At each end of a twelve-tooth stator the wire turns over bare steel. This piece covers that end and guides the wire. Heights are from the stack's end face, radii from the shaft axis.

- Teeth 5.2 mm wide, from radius 20.9 to 28.4 mm, with wider shoes from 20 to 20.9 mm that leave slot mouths of 2.6 mm; bore 40 mm; flat slot backs at 28.9 mm.
- Slot liners stand out 1 mm and take 0.3 mm a side.
- Three 1.6 mm holes in the stack, 29.7 mm out at 60°, 180° and 300°.
- Ten turns of 1.1 mm wire per tooth; the coil heads stand up to 6.8 mm high.
- At the rear, a flat circuit board must rest clear of the coils. Two wire ends per tooth rise into it, 29.4 mm out, seen from the rear 3.5 mm clockwise of the tooth's centreline and 4.6 mm anticlockwise.
- Front end: 7.5 mm of height, and a 62 mm bore to pass.
- Windings may reach 130 °C. 12,000 a year.

One moulding serves both ends, so there is one tool for 12,000 pieces. Glass-filled nylon takes the wire's pull and the heat.

A 1 mm plinth lies on yoke and teeth, level with the liners. On each tooth a half-round crown of 2.9 mm radius matches the lined tooth, so the wire bends over a curve and not an edge. Crowns are hollow, with 1.3 mm walls, to avoid thick sections.

Guards 8 mm wide stand at the bore and keep the turns from slipping inward; an outer wall does the same at the yoke. Both are 7 mm high. That puts the board 0.2 mm above the coil heads and still fits the 7.5 mm in front.

Slots 1.15 mm wide in the wall hold the wire ends in line with the board's holes. Three studs, 1.5 mm across and 2 mm long, locate the piece. The wall's radius of 30.5 mm passes the 62 mm bore.

The part in build123d (millimetres):

```python
"""Insulator. z = 0 lies on the stack's end. Crowns, guards and wall cover the liners' ends; the wall's slots hold the coils' ends for the phase board."""

import math
from build123d import *

EDGE = 0.3
SLOTS = 12
TOOTH_W, TOOTH_TIP, TOOTH_ROOT, SLOT_BACK, SLOT_MOUTH = 5.2, 20.9, 28.4, 28.9, 2.6
LINER_T = 0.25
LINER_PLAY = 0.05
LINED = LINER_PLAY + LINER_T
INSULATOR_R, INSULATOR_DRAFT, PLINTH = 30.5, 0.5, 1  # the liners stand out of the stack as high as the plinth
GUARD_X, GUARD_H, GUARD_W, CROWN_WALL = 20.1, 7, 8, 1.3
STUD_D = 1.5
STUD_L = 2
STUD_R = 29.7
STUD_ANGLES = (60, 180, 300)
WIRE_PITCH = 1.15
INNER_TURNS, OUTER_TURNS = 6, 4  # finished coils leave a lane of 2.4 from the mouth to the slot's back, for a needle 2 wide
COIL_U = TOOTH_ROOT - LINED - WIRE_PITCH / 2
COIL_R1 = TOOTH_W / 2 + LINED + WIRE_PITCH / 2
COIL_R2 = COIL_R1 + WIRE_PITCH
JOG_R = 1.65
JOG_ANGLE = 60
JOG_L = 0.3
TAIL_U = COIL_U + 2 * JOG_R * (1 - math.cos(math.radians(JOG_ANGLE))) + JOG_L * math.sin(math.radians(JOG_ANGLE))
HANGING = (Align.CENTER, Align.CENTER, Align.MAX)


def polar(r, angle):
    return r * math.cos(math.radians(angle)), r * math.sin(math.radians(angle))


def around(r, angles, z=0):
    return [Location((*polar(r, a), z), (0, 0, a)) for a in angles]


def outline(corners, plane=Plane.XY):
    """A sketch through corners (x, y); a third number rounds that corner."""
    with BuildSketch(plane) as flat:
        Polygon(*[c[:2] for c in corners], align=None)
        for c in corners:
            if len(c) > 2:
                fillet(flat.vertices().sort_by_distance(c[:2])[0], c[2])
    return flat.sketch


def strip(x0, x1, wide):
    return outline([(x0, -wide / 2), (x1, -wide / 2), (x1, wide / 2), (x0, wide / 2)])


def drafted(sketch, z0, z1, angle, end_r=0):
    """Each face of the sketch raised or sunk from z0 to z1, narrowing as it goes, with its far edges rounded."""
    way, bodies = (0, 0, math.copysign(1, z1 - z0)), []
    for face in sketch.faces():
        with BuildPart() as body:
            extrude(Pos(0, 0, z0) * face, amount=abs(z1 - z0), dir=way)
            draft(body.faces().filter_by(lambda f: abs(f.normal_at().Z) < 0.5), Plane((0, 0, z0), z_dir=way), angle)
            if end_r:
                fillet(body.faces().sort_by(Axis((0, 0, 0), way))[-1].edges(), end_r)
        bodies.append(body.part)
    return bodies


def slot_side(inset):
    """Corners of half a slot, on the +y side of the tooth on +x, from the mouth to the back."""
    half = math.radians(180 / SLOTS)
    tip, root, flank = TOOTH_TIP + inset, TOOTH_ROOT - inset, TOOTH_W / 2 + inset
    return [(tip, tip * math.tan(half) - SLOT_MOUTH / 2 / math.cos(half)), (tip, flank), (root, flank), (root, (SLOT_BACK - inset - root * math.cos(half)) / math.sin(half))]


def slot_corners(inset):
    """Both sides of a slot that lies on +x."""
    side = [tuple(Vector(p).rotate(Axis.Z, -180 / SLOTS))[:2] for p in slot_side(inset)]
    return side + [(x, -y) for x, y in reversed(side)]


TOOTH_ANGLES = [k * 360 / SLOTS for k in range(SLOTS)]
SLOT_ANGLES = [a + 180 / SLOTS for a in TOOTH_ANGLES]


def half_round(r, x0, x1):
    """Lies on the insulator's plinth, along a tooth."""
    with BuildPart() as body:
        revolve(outline([(x0, 0), (x1, 0), (x1, r), (x0, r)], Plane.XY.offset(PLINTH)), Axis((0, 0, PLINTH), (1, 0, 0)), 180)
    return body.part


def crown_hollow():
    """The crown that the wire bends over is cored from below."""
    r, x0, x1 = TOOTH_W / 2 + LINED - CROWN_WALL, TOOTH_TIP + LINED, TOOTH_ROOT - LINED
    with BuildPart() as hollow:
        add(half_round(r, x0, x1))
        extrude(strip(x0, x1, 2 * r), amount=PLINTH, dir=(0, 0, 1))
    return hollow.part


def yoke_ring(inset):
    backs = [tuple(Vector(p).rotate(Axis.Z, a))[:2] for a in SLOT_ANGLES for p in slot_corners(inset)[3:5]]
    with BuildSketch() as flat:
        Circle(INSULATOR_R)
        add(outline(backs), mode=Mode.SUBTRACT)
    return flat.sketch


def tail_places():
    """Where the start and the finish of each coil stand, seen from the rear."""
    return [[Rot(0, 0, a) * Pos(TAIL_U, -coil_path()[end][1]) for end in (0, -1)] for a in TOOTH_ANGLES]


def coil_path():
    """Where the wire lies along the slots, as (x, y): one layer from the yoke to the shoe, then a shorter one back to the yoke, where the slot is wide."""
    inner = [(-k * WIRE_PITCH, side * COIL_R1) for k in range(INNER_TURNS) for side in (1, -1)]
    outer = [(-k * WIRE_PITCH, side * COIL_R2) for k in reversed(range(OUTER_TURNS)) for side in (1, -1)]
    return inner + outer


with BuildSketch() as wall:
    add(yoke_ring(LINED))
    with Locations(*[place for pair in tail_places() for place in pair]):
        Rectangle(2 * (INSULATOR_R - COIL_U), WIRE_PITCH, mode=Mode.SUBTRACT)
with BuildPart() as bobbin:
    extrude(strip(GUARD_X, TOOTH_ROOT + LINED, TOOTH_W), amount=PLINTH, dir=(0, 0, 1))
    add(half_round(TOOTH_W / 2 + LINED, TOOTH_TIP, TOOTH_ROOT))
    add(drafted(strip(GUARD_X, TOOTH_TIP + LINED, GUARD_W), PLINTH, GUARD_H, INSULATOR_DRAFT))
    add(crown_hollow(), mode=Mode.SUBTRACT)
with BuildPart() as insulator:
    extrude(yoke_ring(0), amount=PLINTH, dir=(0, 0, 1))
    add(drafted(wall.sketch, PLINTH, GUARD_H, INSULATOR_DRAFT))
    with Locations(*around(0, TOOTH_ANGLES)):
        add(bobbin.part)
    with Locations(*around(STUD_R, STUD_ANGLES)):
        Cylinder(STUD_D / 2, STUD_L, align=HANGING)
    chamfer(insulator.faces().group_by(Axis.Z)[0].edges(), EDGE)

result = insulator.part
```
